Each of the machine's four hollow steel columns needs a strong point for a swivel lifting eye. The eye has an M12 thread 20 mm long under a 32 mm shoulder, and the shoulder bears on the outside of the column wall. That wall is 5 mm S235 with a 13.5 mm hole, too thin to hold the thread. Design the piece behind it.

Take the hole's centre on the wall's inner face as datum. The column's cap lies 27 mm above it. A running chain passes 29 mm in from the wall. Only the outside can be reached once the column is closed.

In the worst lift two eyes carry the whole machine at 45 degrees, which puts 7 kN on one eye, in any direction. Indoor use, painted. We need 40 a year.

The piece must give the eye a full thread and spread 7 kN over a thin wall. It is a disc sawn from 50 mm S235 bar, 15 mm thick, and welded to the inside of the wall. The same steel as the column welds without trouble.

The thickness follows from the eye: 20 mm of thread less 5 mm of wall leaves 15 mm, or 1.25 diameters, all engaged. At 7 kN the shear round the thread's 10.1 mm core is 7,000 / (π x 10.1 x 15) = 15 MPa.

An outward pull presses the disc against the wall over π/4 x (50² - 13.5²) = 1,820 mm², under 4 MPa, so the weld isn't the only hold. A test lift must prove the wall's bending. The 25 mm radius stays 2 mm below the cap, and the chain keeps 14 mm. The M12 is drilled and tapped after welding, so that heat can't distort the thread.

The model, in CadQuery:

```python
"""Eye boss. Welded behind the wall, it takes the lifting eye's thread"""

import cadquery as cq


def sleeve(d, bore, length):
    return cq.Workplane("XY").circle(d / 2).circle(bore / 2).extrude(length)


result = sleeve(50, 12, 15)
```
